Bare copper tips stick out of a busway section, and on the rear side an earthed guard has to shield them and form the last wall for the joint pack. 12,000 a year.

Take x outward from the mounting face and y to the rear from the housing's axis.
- The mounting face spans y = 20.25 to 42.25, with M5 threads at y = 25.5, at mid-height and 45 above and below.
- The nearest tip has its rear face at y = 32 and ends at x = 94.5. The pack needs a slot of exactly 15 behind it, open above and below.
- Near the mounting face an insulated bar reaches y = 16; stay clear of it.
- The housing is 165 high and the tips are to be screened over that height.
- The pack enters along x, and this wall meets it first.
- A hand may push the free end with 250 N either way.

A mounting face across the run and a wall along it call for an angle. S355 sheet, 2.5 thick, is blanked and bent in one progressive die, then tinned so that the screwed joint conducts to earth.

The long leg's inner face stands at y = 47, which gives the slot of 15, and it ends level with the tips. The short leg stops at y = 19, 3 clear of the insulated bar.

With 250 N at the end, the moment at the screws is 250 × 93 = 23 N·m. The three 5.5 holes leave 148.5 of height there, so the stress is about 150 MPa, against a yield of 355.

A bevel 1.5 deep and 4 long on the inner face leads the pack in. Free corners are rounded to R2.

CAD program (OpenSCAD, mm):

```openscad
// Rear guard plate. Its inner face is a wall of the last slot, so it is bevelled.

$fn = 96;

LENGTH = 1960;  // over the tips; the joint pack makes it 2000
HEIGHT = 165;
HOUSING_LENGTH = 1770;
SHEET = 2.5;
BAR_THICKNESS = 5;
EARTH_THICKNESS = 2.5;
TIP_PITCH = 16;
GUIDE_BEVEL = [1.5, 4];  // inside the earth tip and the rear guard plate, which meet the pack first
REAR_SLOT = 15;  // between L1 and the rear guard plate
WRAP = 1.25;  // thirteen layers of mica
L3 = 1;  // places in the stack N, L3, L2, L1, counted from 0
L1 = 3;
STACK_PITCH = BAR_THICKNESS + 2 * WRAP;
STACK_Y = EARTH_THICKNESS / 2;  // middle of the four live bars
BAR_Y_L1 = STACK_Y + (L1 - 1.5) * STACK_PITCH;
CRANK_L1 = (L1 - L3) * (TIP_PITCH - STACK_PITCH);
GUARD_GAP = 0.5;  // to the housing's end, filled by the guard seal
GUARD_X = HOUSING_LENGTH / 2 + GUARD_GAP;
GUARD_LENGTH = LENGTH / 2 - GUARD_X;
REAR_GUARD_REACH = BAR_Y_L1 + CRANK_L1 + BAR_THICKNESS / 2 + REAR_SLOT + SHEET;
GUARD_CORNER = 2;
GUARD_BEND_RADIUS = 2;
GUARD_ROOT_Y = 19;  // where the short leg ends
GUARD_SCREW_Y = 25.5;
GUARD_SCREW_ZS = [-45, 0, 45];
GUARD_SCREW_HOLE = 5.5;

eps = 0.01;
over = 10;  // how far the outlines run past the sheet

// A rectangle between two opposite corners, with rounded corners.
module rounded_rectangle(low, high, radius) {
    offset(r = radius)
        offset(delta = -radius)
            translate(low)
                square(high - low);
}

// The section of the folded sheet, with legs that run past their ends.
module folded_section(reach) {
    difference() {
        rounded_rectangle([0, 0], [GUARD_LENGTH + over, reach], GUARD_BEND_RADIUS + SHEET);
        rounded_rectangle([SHEET, -over], [GUARD_LENGTH + 2 * over, reach - SHEET], GUARD_BEND_RADIUS);
    }
}

// The wedge that comes off the inside of the tip, seen from above; the flat lies at y = face.
module tip_bevel(bevel, end, face) {
    deep = bevel[0];
    long = bevel[1];
    polygon([
        [end - long, face],
        [end - long, face - eps],
        [end + eps, face - eps],
        [end + eps, face + deep],
        [end, face + deep]
    ]);
}

// An angle: the short leg is screwed to an end block, the long leg flanks the tips at y = reach.
// The origin is on the housing's axis, in the face that lies on the block.
module guard_plate(reach) {
    difference() {
        intersection() {
            linear_extrude(HEIGHT + 2 * over, center = true)
                folded_section(reach);

            // long leg's end and corners
            rotate([90, 0, 0])
                linear_extrude(2 * (reach + over), center = true)
                    rounded_rectangle([-over, -HEIGHT / 2], [GUARD_LENGTH, HEIGHT / 2], GUARD_CORNER);

            // short leg's end and corners
            rotate([90, 0, 90])
                linear_extrude(2 * (GUARD_LENGTH + over), center = true)
                    rounded_rectangle([GUARD_ROOT_Y, -HEIGHT / 2], [reach + over, HEIGHT / 2], GUARD_CORNER);
        }

        for (z = GUARD_SCREW_ZS)
            translate([-eps, GUARD_SCREW_Y, z])
                rotate([0, 90, 0])
                    cylinder(d = GUARD_SCREW_HOLE, h = SHEET + 2 * eps);
    }
}

difference() {
    guard_plate(REAR_GUARD_REACH);
    linear_extrude(HEIGHT + 2 * eps, center = true)
        tip_bevel(GUIDE_BEVEL, GUARD_LENGTH, REAR_GUARD_REACH - SHEET);
}
```
